Cables leave the lower end of a plastic tube in a robot's elbow and bend away sideways, just under a pulley that spins at up to 3,000 rpm. Design a guard that keeps them off the pulley's screws.

Heights count upward from the tube's lower end. The tube is 18.8 mm across, tapering to 18.2 mm at the very end. It has a groove 18.5 mm in diameter, from 1 to 2.5 mm up. The pulley's underside is at 3.7 mm, and its screw heads reach out to a 33.2 mm circle.

The drive belt must come off downward with the guard in place; its teeth reach inward to a 42.9 mm circle. Only light cable pressure acts on the guard. It must go on without tools or screws and must not chafe the insulation. Clean room, 200 pieces a year.

A flat ring does this. Its outside diameter lies between two limits: it must cover the screws' 33.2 mm circle and let the belt past at 42.9 mm. I take 42 mm, which shields as much of the pulley as possible and leaves the belt nearly half a millimetre all round.

The ring is 1.4 mm thick, give or take 0.05 mm, and runs 1.3 mm below the pulley. The groove's full width, 1.5 mm, would leave no play, and a ring turned slightly thick would not snap in. Its 18.5 mm bore has to stretch over the 18.8 mm end of the tube, by 0.3/18.5 = 1.6%. Acetal takes that and springs back, and the tube's taper starts the ring on its way. Its faces are also smooth against the cables. A rim with sharp corners could chafe the insulation where the cables bend away under it, so both outer edges are rounded to 0.4 mm, and the ring may go on either way up.

Turning from rod gives the bore the accuracy that the snap needs, and 200 a year would not repay a mould.

The model, in FreeCAD:

```python
"""Elbow cable guard. z = 0 is its underside, 1 mm above the tube's lower end."""

import FreeCAD as App
import Part
from FreeCAD import Vector

ELBOW_REDUCER_BORE = 21
GUARD_D = 42
GUARD_T = 1.4  # give or take 0.05, in a groove 1.5 wide
GUARD_GROOVE = 0.15
GUARD_EDGE = 0.4  # rounds the rim, where the cables bend away


def make_sleeve(outside, inside, length):
    sleeve = Part.makeCylinder(outside / 2, length)
    hole = Part.makeCylinder(inside / 2, length + 2, Vector(0, 0, -1))
    return sleeve.cut(hole)


def guard_bore(bore):
    return bore - 2.2 - 2 * GUARD_GROOVE


ring = make_sleeve(GUARD_D, guard_bore(ELBOW_REDUCER_BORE), GUARD_T)
rim = [e for e in ring.Edges if isinstance(e.Curve, Part.Circle) and e.Curve.Radius > GUARD_D / 2 - 0.01]
result = ring.makeFillet(GUARD_EDGE, rim)
Part.show(result)
```
